Where a drone's right outer wing panel plugs on to the centre wing, its root needs a solid end that closes the 6 degree upward kink and locks the panel on. Measured from the vertical joint plane, the spar's axis and the flat underside, the centre wing offers a pocket 18.4 wide, 7.3 high and 22.5 mm deep at 88 mm behind the spar and 7.5 up, with an M3 screw coming down 14 mm inside the joint. A 14 mm joiner passes at 11.3 up into a 16 mm spar tube, a plug 20 x 9 mm sits 27 mm behind it at 11 up, and 0.8 mm skins begin 3.4 mm outboard on a section 267 mm long and 28 high. Between the skins, a nose strip fills the section's first 8 mm and an edge strip its last 14. The panel twists with up to 2 N m and comes off after each day's flying; 60 a year.

Two directions meet here: the joint is vertical, the panel leans by 6 degrees. Sintered PA12 lets one piece follow both.

Its outer flange has the wing's full section and is a wedge, about 3.7 mm thick at the underside and 0.75 at the top, meant to close the joint without a gap. That top edge stands 0.9 mm proud of the block, and to sinter soundly it takes about 0.7: a flange that ends where the skins begin at 3.4 mm would leave it only 0.25. So the flange's outboard face lies 0.5 mm further out, at 3.8 mm, and the designer of the skins and the nose strip is asked to take 0.5 mm off their root ends, so that the skins begin at 3.9. Behind it a smaller block reaches 20 mm into the panel, and the skins are glued round it. Pockets from the outboard side stop 6 mm out along the underside; as the joint face leans, their floor is 5.6 mm thick at the foot and 3.2 at the top.

The tongue is 18 x 7 mm and 22 long, level with the centre wing, with a 1 mm chamfer to find its pocket. It holds the twist 88 mm from the joiner: 2/0.088 = 23 N, which bends its root with 23 x 22/147 = 3.4 MPa. A 4 mm hole takes an M3 insert for the locking screw. The spar's bore is 16.2 mm, with glue room.

The model, in CadQuery:

```python
"""End rib right.

The axes lean with the panel: x points forward from the spar's axis, y outboard along the panel from the joint,
z up from the panel's underside. The vertical joint plane therefore leans by 6 degrees here.
The left rib is drawn first; the last step mirrors it into the right one, whose outboard side is -y."""

import math
import cadquery as cq

BOND = 0.1  # glue line
FOIL = [(1, 0), (0.08, 0), (0, 0.028), (0.06, 0.074), (0.165, 0.096), (0.33, 0.102), (0.565, 0.082)]
FOIL_RADII = [24, 4, 18, 150, 320, 540]
NOSE_RUN, TAIL_RUN = 4.4, 9.2  # by which the sharp corners lie outside the chord
SKIN = 0.8  # three-ply birch, grain at 45 degrees to the span
BREAK_Y = 526
DIHEDRAL = 6
PANEL_START = 3.9  # where the skins begin; leaves the flange's top edge 0.75 thick
PANEL_END = 822
OUTER = ((0, 78, -189), (PANEL_END, 59, -138))  # span, leading edge, trailing edge
SPAR_Z = 11.3
OUTER_SPAR_D = 16
RIB_SHORT = 14
NOSE_LAP = 13.5  # from the nose corner to where the skins leave the nose strip
END_RIB_T = 20
TONGUE_X, TONGUE, TONGUE_Z, LOCK_Y = -88, (18, 22, 7), 4, 512
PANEL_PLUG, PANEL_PLUG_X, PANEL_PLUG_Z = (20, 12, 9), -27, 11


def edges_at(span):
    """Leading and trailing edge of a straight-tapered panel."""
    (a, *inner), (b, *outer) = OUTER
    return [p + (q - p) * (span - a) / (b - a) for p, q in zip(inner, outer)]


def foil_corners(span, inset):
    """The section's sharp corners (x, z), inset from the outside."""
    front, back = edges_at(span)
    chord = front + NOSE_RUN - back + TAIL_RUN
    points = [cq.Vector(front + NOSE_RUN - u * chord, h * chord) for u, h in FOIL]
    normals = [cq.Vector(0, 0, 1).cross(b - a).normalized() for a, b in zip(points, points[1:] + points[:1])]
    return [p + (normals[k - 1] + normals[k]) * (inset / (1 + normals[k - 1].dot(normals[k]))) for k, p in enumerate(points)]


NOSE_SLOPES = [math.atan2(FOIL[k][1] - FOIL[2][1], FOIL[k][0]) for k in (1, 3)]
NOSE_HALF, NOSE_TILT = (NOSE_SLOPES[1] - NOSE_SLOPES[0]) / 2, sum(NOSE_SLOPES) / 2


def crossing(p, q, origin, direction, distance):
    """The point of the line p-q that lies this far from the origin along the direction."""
    a, b = (p - origin).dot(direction), (q - origin).dot(direction)
    return p + (q - p) * ((distance - a) / (b - a))


def foil(span, inset=SKIN + BOND, short=RIB_SHORT, behind=BOND):
    """The section's outline. It ends short of the trailing edge, and so far behind the nose strip; None keeps the nose."""
    corners = foil_corners(span, inset)
    outline = [(p, max(radius - inset, 1)) for p, radius in zip(corners[1:], FOIL_RADII)]
    if behind is not None:
        nose = foil_corners(span, 0)[2]
        aft = cq.Vector(-math.cos(NOSE_TILT), math.sin(NOSE_TILT))
        depth = NOSE_LAP * math.cos(NOSE_HALF) + (SKIN + BOND) * math.sin(NOSE_HALF) + behind
        outline[1:2] = [(crossing(corners[k], corners[2], nose, aft, depth), 0) for k in (1, 3)]
    tail = edges_at(span)[1] + short
    low, high = [crossing(corners[k], corners[0], cq.Vector(0, 0), cq.Vector(1, 0), tail) for k in (1, 6)]
    outline = [(low, 0), *outline, (high, 0)]

    wire = cq.Workplane("XZ", origin=(0, span, 0)).moveTo(low.x, low.y)
    for (before, _), (p, radius), (after, _) in zip(outline, outline[1:], outline[2:]):
        if radius == 0:
            wire = wire.lineTo(p.x, p.y)
            continue
        u, v = (before - p).normalized(), (after - p).normalized()
        half = math.acos(u.dot(v)) / 2
        start, end = [p + d * (radius / math.tan(half)) for d in (u, v)]
        middle = p + (u + v).normalized() * (radius / math.sin(half) - radius)
        wire = wire.lineTo(start.x, start.y).threePointArc((middle.x, middle.y), (end.x, end.y))
    return wire.lineTo(high.x, high.y).close().val()


def foil_block(start, end, **how):
    return cq.Workplane(obj=cq.Solid.makeLoft([foil(span, **how) for span in (start, end)], True))


def rib_window(span, back, front, rim):
    """A pocket with rounded corners, from y = 6 outboard."""
    corners = foil_corners(span, SKIN + rim)
    top = corners[2:] + corners[:1]

    def roof(x):
        return min(a.y + (b.y - a.y) * (x - a.x) / (b.x - a.x) for a, b in zip(top, top[1:]))

    return (
        cq.Workplane("XZ", origin=(0, 6, 0))
        .polyline([(back, SKIN + rim), (front, SKIN + rim), (front, roof(front)), (back, roof(back))])
        .close()
        .extrude(-30)
        .edges("|Y")
        .fillet(rim / 3)
    )


def level(body):
    """Leans a body drawn square to the joint plane."""
    return body.rotate((0, 0, 0), (1, 0, 0), -DIHEDRAL)


def make_end_rib_left():
    """Root of the outer panel: its wedge fills the dihedral joint, its tongue locks the panel."""
    rib = foil_block(0, PANEL_START - BOND, inset=0, short=0, behind=None).union(foil_block(1, END_RIB_T))
    rib = rib.cut(level(cq.Workplane("XY").box(600, 100, 200).translate((0, BOND - 50, 0))))
    for back, front in [(-150, -102), (-74, -42), (13, 62)]:
        rib = rib.cut(rib_window(END_RIB_T, back, front, 1.5))
    rib = rib.cut(cq.Workplane("XZ", origin=(0, 0, SPAR_Z)).circle(OUTER_SPAR_D / 2 + BOND).extrude(60, both=True))

    tongue = (
        cq.Workplane("XY", origin=(TONGUE_X, 1 - TONGUE[1] / 2, TONGUE_Z))
        .box(TONGUE[0], TONGUE[1] + 2, TONGUE[2], centered=(True, True, False))
        .faces("<Y")
        .edges()
        .chamfer(1)
    )
    lock = cq.Workplane("XY", origin=(TONGUE_X, LOCK_Y - BREAK_Y, 0)).circle(2).extrude(40, both=True)
    plug = cq.Workplane("XY", origin=(PANEL_PLUG_X, 0, PANEL_PLUG_Z)).box(PANEL_PLUG[0] + 0.2, 60, PANEL_PLUG[2] + 0.2)
    return rib.union(level(tongue)).cut(level(lock)).cut(level(plug))


result = make_end_rib_left().mirror("XZ")
```
